- Closes a servo's gearbox from above and hangs the servo in a vehicle. Mud and rain; 10,000 a year.
- Places: x from mid-body / height above the servo's base, mm.
- Lower case: 40×20, top face at 28.3, with an oval lip R8.52 about x ±10, up to 1.5 high, ringed by a 0.6 mm seal. Four M2 screws on 35×15 end at 32.5.
- Vehicle: plate at 28.3, M4 screws on 48×10.
- Ball bearing 16×4: −10/38.95 (top); 1,080 N sideways at stall.
- Shaft Ø6 with a 6×1 sealing ring: −10, land from 39 to 41.5. The arm sweeps above 42.
- Flanged bushes Ø3.02, 1.6 long: 0.85/35.1 and 10.15/29.6 (flange seats). The first holds a pin ending at 38.4; the second takes 220 N sideways.
- Gears, by top face: Ø16.7, −10/34.7; Ø6.9, 0.85/34.7; Ø15.5, 0.85/29; Ø4.7, 10.15/29.2.

The bearing's top is only 3 mm below the arm, and that shapes the outside. A flat top at 39.2 mm would leave 0.15 mm over the bearing seat. Two panels and a two-step boss, 0.6 mm each, build the roof up to 41.6 mm where it is needed. The panels run on past the pin's seat, which gets 1.6 mm of cover.

I mill it from 6061-T6 bar. Gear room, bearing seat and both bush seats are cut in one set-up, so the axes stay true to the R8.55 oval that fits the lower lip.

The second bush sits far below the ceiling, so a Ø6 mm post, 5.5 mm long, comes down to it. At its root 220 N × 4.7 mm/21.2 mm³ is 49 MPa.

The shaft's ring lies in a closed groove, Ø7.7 × 1.3 mm. The tabs are 2.4 mm thick with 4.5 mm holes, each slotted to the tab's end. The M2 threads are 5.2 mm deep. The far end slopes.

The model, in FreeCAD:

```python
"""Top case."""

import FreeCAD as App
import Part
from FreeCAD import Vector

CASE_L, CASE_W, CASE_R = 40, 20, 1
UPPER_SEAM = 28.3
SHOULDER = 39.2
SLOPE_RUN, SLOPE_DROP = 5.7, 3.9
EDGE = 0.25
TAB_SPAN, TAB_T, TAB_R = 54, 2.4, 1.5
TAB_HOLES, TAB_HOLE_D, TAB_SLOT = (48, 10), 4.5, 2.5
TAB_EDGE_FROM = 21.4
OUTPUT_X = -10
STEP_H = 0.6
STEPS = [(8.8, 12.3), (7.6, 11.6), (6.1, None), (5.4, None)]  # radius about the output, x of a panel's square end
BOSS_TOP = SHOULDER + len(STEPS) * STEP_H
SCREW_PATTERN = (35, 15)
SCREW_D = 2
TAP_DEPTH, TAP_DRILL_DEPTH = 5.2, 6.2
ROOM_R = 8.55
REBATE_R = 9.3
REBATE_DEPTH = 0.45
LEAD_IN = 0.3
CENTRE_X = OUTPUT_X + 10.85
SECOND_X = CENTRE_X + 9.3
PINION_1_L = 3.4
PINION_2_L = 4.9
PINION_3_L = 8.9
END_PLAY = 0.1
BREAK = 0.1
BUSH_D = 3
BUSH_FLANGE_T = 0.3
BUSH_SEAT_DEPTH = 1.7
SHIM_T = 0.2
PLATE_T = 1.5
WELL_FLOOR = 20.4
GEAR_1_Z = WELL_FLOOR + SHIM_T + END_PLAY  # from here the parts on the pin stack up to the ceiling: gear, plate, gear and bush flange, with play between
PLATE_Z = GEAR_1_Z + PINION_1_L + END_PLAY
GEAR_3_Z = PLATE_Z + PLATE_T + END_PLAY
CEILING = GEAR_3_Z + PINION_3_L + END_PLAY + BUSH_FLANGE_T
BRIDGE_TOP = 23.9
PINION_2_Z = BRIDGE_TOP + BUSH_FLANGE_T + END_PLAY
HANGER_R, HANGER_FACE = 3, PINION_2_Z + PINION_2_L + END_PLAY + BUSH_FLANGE_T  # comes down from the ceiling to the second bush
PIN_SEAT_ROOF = 38.8
UPPER_BEARING_OUTSIDE, UPPER_BEARING_WIDTH, UPPER_BEARING_RELIEF = 16, 4, 13.5  # 618/8, static rating 710 N; at stall 700 N from the mesh, at most 1080 N with the arm's pull
UPPER_BEARING_Z = 34.95
SEAT_ROOF, RELIEF_DEPTH = UPPER_BEARING_Z + UPPER_BEARING_WIDTH + END_PLAY, 0.15
GLAND_D, GLAND_Z, GLAND_W, SHAFT_HOLE_D = 7.7, 39.75, 1.3, 6.2  # a closed groove for the shaft ring


def rounded_block(length, width, height, radius, z):
    """A block centred on the z axis, with round upright edges."""
    block = Part.makeBox(length, width, height, Vector(-length / 2, -width / 2, z))
    return block.makeFillet(radius, [e for e in block.Edges if e.BoundBox.ZLength > height / 2])


def oval(radius, z):
    """The outline of the rooms, lips and rebates: its ends are round about the output and its mirror image."""
    x = -OUTPUT_X
    left = Part.Arc(Vector(-x, radius, z), Vector(-x - radius, 0, z), Vector(-x, -radius, z)).toShape()
    front = Part.makeLine(Vector(-x, -radius, z), Vector(x, -radius, z))
    right = Part.Arc(Vector(x, -radius, z), Vector(x + radius, 0, z), Vector(x, radius, z)).toShape()
    back = Part.makeLine(Vector(x, radius, z), Vector(-x, radius, z))
    return Part.Face(Part.Wire([left, front, right, back]))


def round_ended(radius, end, z):
    """Round about the output at one end, square at x = end at the other."""
    arc = Part.Arc(Vector(OUTPUT_X, radius, z), Vector(OUTPUT_X - radius, 0, z), Vector(OUTPUT_X, -radius, z)).toShape()
    square = Part.makePolygon([
        Vector(OUTPUT_X, -radius, z),
        Vector(end, -radius, z),
        Vector(end, radius, z),
        Vector(OUTPUT_X, radius, z),
    ])
    return Part.Face(Part.Wire([arc] + square.Edges))


def rim(part, z):
    """The edges of a part that lie at the height of its top."""
    return [e for e in part.Edges if abs(e.CenterOfMass.z - z) < 1e-4]


def bore(x, diameter, z, depth, edge):
    """A bore up from (x, 0, z), with a chamfer at its mouth."""
    radius = diameter / 2
    hole = Part.makeCylinder(radius, depth, Vector(x, 0, z))
    return hole.fuse(Part.makeCone(radius + edge, radius, edge, Vector(x, 0, z)))


slope_x = CASE_L / 2 - SLOPE_RUN

tabs = rounded_block(TAB_SPAN, CASE_W, TAB_T, TAB_R, UPPER_SEAM)
for y in (-TAB_HOLES[1] / 2, TAB_HOLES[1] / 2):
    hole = Part.makeCylinder(TAB_HOLE_D / 2, TAB_T, Vector(TAB_HOLES[0] / 2, y, UPPER_SEAM))
    slot = Part.makeBox(TAB_SPAN - TAB_HOLES[0], TAB_SLOT, TAB_T, Vector(TAB_HOLES[0] / 2, y - TAB_SLOT / 2, UPPER_SEAM))
    opening = hole.fuse(slot)
    tabs = tabs.cut(opening)
    tabs = tabs.cut(opening.rotated(Vector(0, 0, 0), Vector(0, 0, 1), 180))
tabs = tabs.removeSplitter()
tabs = tabs.makeChamfer(EDGE, rim(tabs, UPPER_SEAM + TAB_T))
tabs = tabs.fuse(Part.makeBox(2 * TAB_EDGE_FROM, CASE_W, TAB_T, Vector(-TAB_EDGE_FROM, -CASE_W / 2, UPPER_SEAM))).removeSplitter()

case = rounded_block(CASE_L, CASE_W, SHOULDER - UPPER_SEAM, CASE_R, UPPER_SEAM)
# the slope runs on past the end of the case
slope = Part.Face(Part.makePolygon([
    Vector(slope_x, -CASE_W, SHOULDER),
    Vector(slope_x + 2 * SLOPE_RUN, -CASE_W, SHOULDER),
    Vector(slope_x + 2 * SLOPE_RUN, -CASE_W, SHOULDER - 2 * SLOPE_DROP),
    Vector(slope_x, -CASE_W, SHOULDER),
]))
case = case.cut(slope.extrude(Vector(0, 2 * CASE_W, 0))).removeSplitter()
crown = [e for e in case.Edges if e.BoundBox.ZMin > UPPER_SEAM + 1]
case = case.makeChamfer(EDGE, [e for e in crown if (e.CenterOfMass - Vector(slope_x, 0, SHOULDER)).Length > 1])
case = case.fuse(tabs).removeSplitter()

# two panels and the two steps of the shaft boss
for k, (radius, end) in enumerate(STEPS):
    z = SHOULDER + k * STEP_H
    if end:
        step = round_ended(radius, end, z).extrude(Vector(0, 0, STEP_H))
    else:
        step = Part.makeCylinder(radius, STEP_H, Vector(OUTPUT_X, 0, z))
    step = step.makeChamfer(EDGE, rim(step, z + STEP_H))
    case = case.fuse(step).removeSplitter()

# gear room round the hanger, and the rebate of the case ring
for radius, roof in ((ROOM_R, CEILING), (REBATE_R, UPPER_SEAM + REBATE_DEPTH)):
    case = case.cut(oval(radius, UPPER_SEAM).extrude(Vector(0, 0, roof - UPPER_SEAM)))
case = case.fuse(Part.makeCylinder(HANGER_R, CEILING - HANGER_FACE, Vector(SECOND_X, 0, HANGER_FACE))).removeSplitter()

# bearing seat, relief over the inner ring, hole of the shaft and groove of its ring
case = case.cut(bore(OUTPUT_X, UPPER_BEARING_OUTSIDE, CEILING, SEAT_ROOF - CEILING, LEAD_IN))
for diameter, roof in ((UPPER_BEARING_RELIEF, SEAT_ROOF + RELIEF_DEPTH), (SHAFT_HOLE_D, BOSS_TOP)):
    case = case.cut(Part.makeCylinder(diameter / 2, roof - CEILING, Vector(OUTPUT_X, 0, CEILING)))
case = case.cut(Part.makeCylinder(GLAND_D / 2, GLAND_W, Vector(OUTPUT_X, 0, GLAND_Z)))

# seats of two bushes
for x, face, depth in ((CENTRE_X, CEILING, PIN_SEAT_ROOF - CEILING), (SECOND_X, HANGER_FACE, BUSH_SEAT_DEPTH)):
    case = case.cut(bore(x, BUSH_D, face, depth, BREAK))

# four M2 threads
for x in (-SCREW_PATTERN[0] / 2, SCREW_PATTERN[0] / 2):
    for y in (-SCREW_PATTERN[1] / 2, SCREW_PATTERN[1] / 2):
        case = case.cut(Part.makeCylinder(SCREW_D / 2, TAP_DEPTH, Vector(x, y, UPPER_SEAM)))
        case = case.cut(Part.makeCylinder(0.8 * SCREW_D / 2, TAP_DRILL_DEPTH, Vector(x, y, UPPER_SEAM)))

result = case.removeSplitter()
Part.show(result)
```
